Instruments are bolted to the top of a granite surface plate, and this part gives each bolt its thread. It sits in a blind hole in the stone, 20 mm in diameter and 33 mm deep, and must stay below the lapped face so that nothing proud of it can scratch a gauge. The bolt is 1/2-13 UNC, reaches up to 20 mm into the thread and is tightened to 20 Nm, which pulls with about 8 kN. The laboratory is dry, but the top is wiped with water-based cleaner. 1,200 are needed a year.

The stone cannot hold a thread, so a metal plug is glued in with epoxy. I turn it from stainless 303, which cuts freely and does not rust under the cleaner.

At 19.7 mm diameter it leaves 0.15 mm of glue all round. At 32 mm length it sits 1 mm below the face. Two grooves, 3 mm wide and 1.1 mm deep, let the epoxy key into the metal, so the joint does not rely on adhesion alone. Over the 26 mm of full diameter, 8 kN gives 8000/(π × 19.7 × 26) = 5 MPa of shear in the glue.

The thread is tapped 20 mm deep in a hole drilled 25 mm deep. The hole is blind, so epoxy cannot rise into the thread from below. Surplus that is squeezed up round the plug can still run over its top into the thread, so the mouth is taped over for gluing and the surplus wiped off before it sets. The outer top edge and the thread's mouth have 0.5 mm chamfers.

The model, in build123d:

```python
"""Insert."""

from build123d import *

UP = (Align.CENTER, Align.CENTER, Align.MIN)
DOWN = (Align.CENTER, Align.CENTER, Align.MAX)
EDGE = 0.5
CONE = 0.3  # height of a 118 degree drill point, in diameters
SOCKET_D = 20
INSERT_D, INSERT_L = 19.7, 32
INSERT_THREAD = 12.7
INSERT_TAP = 20
INSERT_CORE = 10.8
INSERT_DRILL = 25
KEY_D, KEY_W, KEY_Z = 17.5, 3, (6, 16)  # grooves that key the epoxy


def drilled(d, depth, tap=0, tap_depth=0):
    """Cuts a blind hole downward at the current locations, with the drill's point and a tapped part."""
    Cylinder(d / 2, depth, align=DOWN, mode=Mode.SUBTRACT)
    with Locations((0, 0, -depth)):
        Cone(0, d / 2, CONE * d, align=DOWN, mode=Mode.SUBTRACT)
    if tap:
        Cylinder(tap / 2, tap_depth, align=DOWN, mode=Mode.SUBTRACT)


def rims(part, d):
    """The circular edges of that diameter, lowest first."""
    return part.edges().filter_by(GeomType.CIRCLE).filter_by(lambda e: abs(2 * e.radius - d) < 0.01).sort_by(Axis.Z)


def sleeve(outside, bore, length):
    with BuildPart() as part:
        Cylinder(outside / 2, length, align=UP)
        Hole(bore / 2)
    return part.part


with BuildPart() as insert:
    Cylinder(INSERT_D / 2, INSERT_L, align=UP)
    chamfer(rims(insert, INSERT_D)[-1], EDGE)
    with Locations(*[(0, 0, z) for z in KEY_Z]):
        add(sleeve(SOCKET_D, KEY_D, KEY_W), mode=Mode.SUBTRACT)
    with Locations((0, 0, INSERT_L)):
        drilled(INSERT_CORE, INSERT_DRILL, INSERT_THREAD, INSERT_TAP)
    chamfer(rims(insert, INSERT_THREAD)[-1], EDGE)

result = insert.part
```
